A walking robot's foot plate needs a soft top layer for a shoe or a bare foot. The plate is aluminium, 110 mm wide. Measured along it from the ankle, it runs from 205 mm ahead to 62 mm behind, where it bends up as a heel stop. Its front corners have a 35 mm radius, its rear ones 12 mm.

Two film force sensors, 18 mm across and 0.4 mm thick, are stuck on the plate's centre line, 40 mm behind the ankle and 130 mm ahead. A lead 1.6 mm thick leaves each and must get out at the plate's outer side without being trodden on. Strap brackets block that side 46 to 88 and 130 to 160 mm ahead of the ankle. Up to 1,000 N comes down at each step. The layer is glued to the plate. Sweat and disinfectant are normal. One pattern for left and right would help: we use 10 a year.

The layer has to cushion the foot, press on both sensors and protect two leads. Rubber sheet 3 mm thick does all three: a 1.6 mm lead in a slit through it lies below the tread.

Each slit is 2.5 mm wide. It leaves its sensor sideways, turns along the foot 30 mm from the centre line, and turns out to the edge at 4 and 16 mm ahead of the ankle. Both exits lie behind the strap brackets. The bends have 6 mm radii, so the leads are not kinked.

The outline is 98 mm wide and 261 mm long, 6 mm inside the plate at the sides and 3 mm at the ends, which keeps its edges from curling over or riding up the heel bend. The slits leave two strips along the outer edge, about 18 mm wide and up to 114 mm long, that hang on at one end only. The glue must reach them too, or they lift and bare the leads.

The slits go right through and both faces are alike, so the piece is simply turned over for the other foot. It is cut flat from sheet in one operation.

CAD program (build123d, mm):

```python
"""Insole. It lies over the film sensors; x is outward, and it is turned over for the other foot."""

import math
from build123d import *

SOLE_TOE = -205
SOLE_HEEL = 62
FILM_D, FILM_Y = 18, (40, -130)
INSOLE_W, INSOLE_T, LEAD_X, LEAD_Y, LEAD_SLIT = 98, 3, 30, (-4, -16), 2.5  # the film sensors' leads lie in slits of the insole
Y = Vector(0, 1, 0)


def bent(legs, t, start=(0, 0), heading=0):
    """Plan of a slit t wide. Legs are straight lengths and (inner radius, angle); its right-hand side, seen along the run, begins at start."""
    here = Vector(*start)
    left = lambda a: Y.rotate(Axis.Z, a)
    with BuildSketch() as edge:
        with BuildLine():
            Line(here, here + left(heading) * t)
            for leg in legs:
                if isinstance(leg, tuple):
                    radius, angle = leg
                    reach = radius + t if angle > 0 else -radius
                    centre = here + left(heading) * reach
                    for r in (reach, reach - t):
                        ThreePointArc(*[centre - left(heading + angle * k / 2) * r for k in range(3)])
                    heading += angle
                    here = centre - left(heading) * reach
                else:
                    step = left(heading - 90) * leg
                    for lift in (0, t):
                        Line(here + left(heading) * lift, here + step + left(heading) * lift)
                    here += step
            Line(here, here + left(heading) * t)
        make_face()
    return edge.sketch


with BuildPart() as insole:
    with BuildSketch() as outline:
        with Locations((0, (SOLE_TOE + SOLE_HEEL) / 2)):
            Rectangle(INSOLE_W, SOLE_HEEL - SOLE_TOE - 6)
        fillet(outline.vertices().group_by(Axis.Y)[0], 32)
        fillet(outline.vertices().group_by(Axis.Y)[-1], 9)
        for film, out in zip(FILM_Y, LEAD_Y):
            way, radius = math.copysign(1, out - film), 6
            run = [LEAD_X - FILM_D / 2 - radius - LEAD_SLIT / 2, (radius, 90 * way), abs(out - film) - 2 * radius - LEAD_SLIT, (radius, -90 * way), INSOLE_W / 2]
            add(bent(run, LEAD_SLIT, (FILM_D / 2, film - LEAD_SLIT / 2)), mode=Mode.SUBTRACT)
    extrude(amount=INSOLE_T / 2, both=True)

result = insole.part
```
